Please design the wheel that runs inside our rubber track. We need 1,000 a year. Measure from the track's middle plane.

- **Track:** guide lugs 42 mm across and 16 high pass through the wheel's middle.
- **Tyres:** two bonded rubber rings, bore 104, outside 120, 26 wide, with outer faces at ±50.
- **Bearings on the fixed axle:** sealed 6005-2RS (47 × 12) from 44 to 32 inboard; sealed 6204-2RS (47 × 14) from 8 to 22 outboard. The axle's nut and thread reach 46.2 outboard.
- **Cap:** six 4.5 mm holes on a 60 circle, spigot 46.9.
- **Sprocket:** at full bump its axis comes within 148 mm of the wheel's. Its teeth reach a radius of 114 in the middle plane.

When the water jet's recoil tips the robot back, one wheel can carry 3.1 kN. It runs in mud and water. Weight this low down is welcome, cost is not.

Two rims straddle the lugs with a 48 mm gap, 3 mm clear on each side. Between them the sprocket leaves a radius of 148 − 114 = 34 mm, so the waist is 56 mm across and passes the teeth by 6 mm.

That waist leaves 4.5 mm of wall over the outboard bearing's seat. Mild steel suits: it is cheap, bonds to rubber, and its weight helps here. The wheel is turned from both ends.

The outer rings turn with the wheel under a load of fixed direction, so they would creep in a loose bore. Both seats are therefore 46.98 mm, a press fit. A 41 mm bore between them leaves a shoulder for each ring. The outboard bore stays open beyond its bearing for the nut and a socket.

Each end face is dished 4 mm inside the rims, which shelters the cap's flange. Six M4 holes are tapped 9 mm deep for it.

CAD program (build123d, mm):

```python
"""Road wheel. For a 6005 bearing inboard and a 6204 outboard."""

from math import cos, radians, sin
from build123d import *

CUT = Mode.SUBTRACT
HANGING = (Align.CENTER, Align.CENTER, Align.MAX)
G14, G12, G212 = 13.16, 20.96, 75.18
PITCH = {3: 0.5, 4: 0.7, 5: 0.8, 6: 1, 8: 1.25, 10: 1.5, 12: 1.75, 16: 2, G14: 1.337, G12: 1.814, G212: 2.309}
RIM_D = 104
WHEEL_W = 100
TYRE_W = 26
WHEEL_BEARINGS = (-44, 8)
WHEEL_CAP_R = 30
WHEEL_WAIST = 56


def ring(radius, count, start=0):
    return [(radius * cos(radians(start + 360 * k / count)), radius * sin(radians(start + 360 * k / count))) for k in range(count)]


def outline(points, plane=Plane.XY):
    """A polygon; a third number rounds that corner."""
    with BuildSketch() as sketch:
        with BuildLine():
            Polyline(*[p[:2] for p in points], close=True)
        make_face()
        for x, y, radius in (p for p in points if len(p) == 3):
            fillet(sketch.vertices().sort_by_distance((x, y, 0))[0], radius)
    face = sketch.face()
    return plane * (face if face.normal_at().Z > 0 else -face)


def turned(*points):
    """Half the section of a round piece, from (diameter, z); a third number chamfers that corner."""
    spots, corners = [Vector(p[0] / 2, p[1]) for p in points], []
    for k, (point, spot) in enumerate(zip(points, spots)):
        neighbours = (spots[k - 1], spots[(k + 1) % len(spots)])
        corners += [spot + (n - spot).normalized() * point[2] for n in neighbours] if len(point) == 3 else [spot]
    return outline([(c.X, c.Y) for c in corners], Plane.XZ)


def holes(spots, diameter, depth, face=Location()):
    """Plain holes, or tapped through holes, that go depth into a face at spots (x, y)."""
    with Locations(*[face * Pos(*spot) for spot in spots]):
        Cylinder(diameter / 2, depth, align=HANGING, mode=CUT)


def drilled(spots, diameter, depth, face=Location()):
    """Blind holes that end in the drill's point."""
    holes(spots, diameter, depth, face)
    with Locations(*[face * Pos(*spot, -depth) for spot in spots]):
        Cone(0, diameter / 2, 0.3 * diameter, align=HANGING, mode=CUT)


def tapped(spots, size, depth, face=Location()):
    """Blind tapped holes, drilled three pitches deeper than the thread."""
    drilled(spots, round(size - PITCH[size] + 0.01, 1), depth + 3 * PITCH[size], face)
    holes(spots, size, depth, face)


waist = WHEEL_WAIST
seat = 47
inner = WHEEL_BEARINGS[0] + 12
outer = WHEEL_BEARINGS[1]

edge, gap, face = WHEEL_W / 2, WHEEL_W / 2 - TYRE_W, WHEEL_W / 2 - 4
with BuildPart() as wheel:
    revolve(turned((seat - 0.02, -face, 0.5), (84, -face), (92, -edge), (RIM_D, -edge, 1), (RIM_D, -gap), (waist, -gap), (waist, gap), (RIM_D, gap),
                   (RIM_D, edge, 1), (92, edge), (84, face), (46.98, face, 0.5), (46.98, outer), (41, outer), (41, outer - 5), (seat - 6, inner + 5),
                   (seat - 6, inner), (seat - 0.02, inner)))
    tapped(ring(WHEEL_CAP_R, 6), 4, 9, Pos(0, 0, face))

result = wheel.part
```
